A rotor stands upright in a spindle while two wires are wound on it. This part grips its shaft, and must keep its grip when the air fails.

Heights count down from the spindle's mouth.

- Shaft: 5 mm thick. It enters from above and stands 12 mm deep, on a 4.4 mm tip.
- Spindle: 9 mm bore, which widens as a cone from 9 mm at 14 mm depth to 13 mm at the mouth.
- Draw bar: 8 mm thick, with a shoulder at 40 mm. Above it come an M6 thread, from 38 to 31 mm, and then the tip.
- A spring pulls the bar down with 560 N. Air lifts it by 2 mm to let the shaft go.
- Torque: two wires at 20 N on a 12 mm radius, 0.48 N m.
- Wire slides over the spindle's mouth, so nothing may stand above it while the shaft is held.
- Other shafts need other grips, so it must come off the bar with a spanner.
- 80 a year.

The spring closes the grip and air only opens it, so a slit collet drawn into the spindle's cone suits. Its cone matches the spindle's, 8.1° a side, and ends flush with the mouth.

With a friction of 0.15, 560 N press the jaws together with 560 / tan(8.1° + 8.5°) = 1,880 N. That holds 1,880 x 0.15 x 2.5 mm = 0.7 N m, nearly 1.5 times the wires' pull.

Two crossed slits, 0.6 mm wide and 26 mm long, make four jaws that spring open by 0.1 mm. Lifting the collet 2 mm gives them 0.57 mm of room in the cone.

The lower end is tapped M6 and has flats 8 mm apart for the spanner. This is the thinnest section, about 32 mm², and bears 560 / 32 = 18 N/mm².

It is turned from spring steel, since the jaws must flex at each rotor and not wear. After hardening, cone and bore are ground while the ring is still whole, both 0.1 mm wider than drawn, and the slits are cut last, with a thin grinding disc. The model shows the jaws shut; left to themselves, they then stand 0.1 mm open, and the spindle's cone presses them to the drawn size.

The model, in build123d:

```python
"""Collet. z points up, and the spindle's mouth is at z = 110."""

from functools import cache
from build123d import *

UP = (0, 0, 1)
RIGHT = (1, 0, 0)
BACK = (0, 1, 0)
ADD, CUT = Mode.ADD, Mode.SUBTRACT
SIDES = (-1, 1)
LEAD_IN = 0.5
SLIP = 0.02
SHAFT_D = 5
COLLET_Z, COLLET_D, COLLET_MOUTH, COLLET_TAPER, COLLET_SLIT, SLIT_Z = (70, 110), 9, 13, 14, 0.6, 84
DRAWBAR_TOP = COLLET_Z[0] + 9
COLLET_FLATS = 8
FLATS_L = 7
PLANES, WAYS, ORIGIN = {"x": Plane.YZ, "y": Plane.XZ, "z": Plane.XY}, {"x": RIGHT, "y": BACK, "z": UP}, [(0, 0)]
THROUGH = 4000


def span(size):
    return (min(size), max(size)) if isinstance(size, tuple) else (-size / 2, size / 2)


def first_plane(axis, ends):
    return PLANES[axis].offset(span(ends)[0] * (-1 if axis == "y" else 1))


def pull(sketch, axis, ends, mode):
    extrude(sketch.sketch, span(ends)[1] - span(ends)[0], dir=WAYS[axis], mode=mode)


def slab(axis, ends, u, v, radius=0, bevel=0, at=ORIGIN, mode=ADD):
    """Extruded rectangles, with round or bevelled corners."""
    (u0, u1), (v0, v1) = span(u), span(v)
    with BuildSketch(first_plane(axis, ends)) as s:
        with Locations(*[(a + (u0 + u1) / 2, b + (v0 + v1) / 2) for a, b in at]):
            RectangleRounded(u1 - u0, v1 - v0, radius) if radius else Rectangle(u1 - u0, v1 - v0)
        if bevel:
            chamfer(s.vertices(), bevel)
    pull(s, axis, ends, mode)


def block(x, y, z, mode=ADD):
    slab("z", z, x, y, mode=mode)


def rounds(axis, ends, d, at=ORIGIN, mode=ADD):
    with BuildSketch(first_plane(axis, ends)) as s:
        with Locations(*at):
            Circle(d / 2)
    pull(s, axis, ends, mode)


def bore(axis, d, ends=THROUGH, at=ORIGIN):
    rounds(axis, ends, d, at, CUT)


def rims(builder, axis, d, *levels):
    """The round edges of that diameter at these places along the axis."""
    edges = builder.edges().filter_by(GeomType.CIRCLE).filter_by(lambda e: abs(2 * e.radius - d) < 0.001)
    return [e for e in edges if any(abs(e.arc_center.dot(Vector(WAYS[axis])) - level) < 0.001 for level in levels)]


def lead_in(builder, axis, d, *levels):
    chamfer(rims(builder, axis, d, *levels), LEAD_IN)


def fit(builder, axis, d, mouth, floor, at=ORIGIN):
    """Bores that something fits in, with a lead-in at the mouth."""
    bore(axis, d, (mouth, floor), at)
    lead_in(builder, axis, d, mouth)


def turned(axis, points, mode=ADD):
    """Revolves an outline of (diameter, place along the axis), which starts and ends on the axis."""
    outline = [(0, points[0][1]), *[(d / 2, at) for d, at in points], (0, points[-1][1])]
    with BuildSketch(Plane.XZ if axis == "z" else Plane.XY) as s:
        Polygon(*[p[::-1] if axis == "x" else p for p in outline], align=None)
    revolve(s.sketch, Axis((0, 0, 0), WAYS[axis]), mode=mode)


def spanner_flats(across, ends):
    for s in SIDES:
        block(THROUGH, (s * across / 2, s * across), ends, CUT)


COLLET_CONE = [(COLLET_D, COLLET_Z[1] - COLLET_TAPER), (COLLET_MOUTH, COLLET_Z[1])]
COLLET_OUTSIDE = [(COLLET_D - 2 * SLIP, COLLET_Z[0]), (COLLET_D - 2 * SLIP, COLLET_CONE[0][1] - 0.14), COLLET_CONE[1]]


@cache
def make_collet():
    """Shut on a shaft; left to itself, its jaws spring 0.1 open."""
    with BuildPart() as p:
        turned("z", COLLET_OUTSIDE)
        fit(p, "z", SHAFT_D, *COLLET_Z[::-1])
        bore("z", 6, (COLLET_Z[0], DRAWBAR_TOP + 2))  # M6 for the draw bar
        spanner_flats(COLLET_FLATS, (COLLET_Z[0], COLLET_Z[0] + FLATS_L))
        block(COLLET_SLIT, THROUGH, (SLIT_Z, COLLET_Z[1]), CUT)
        block(THROUGH, COLLET_SLIT, (SLIT_Z, COLLET_Z[1]), CUT)
    return p.part


result = make_collet()
```
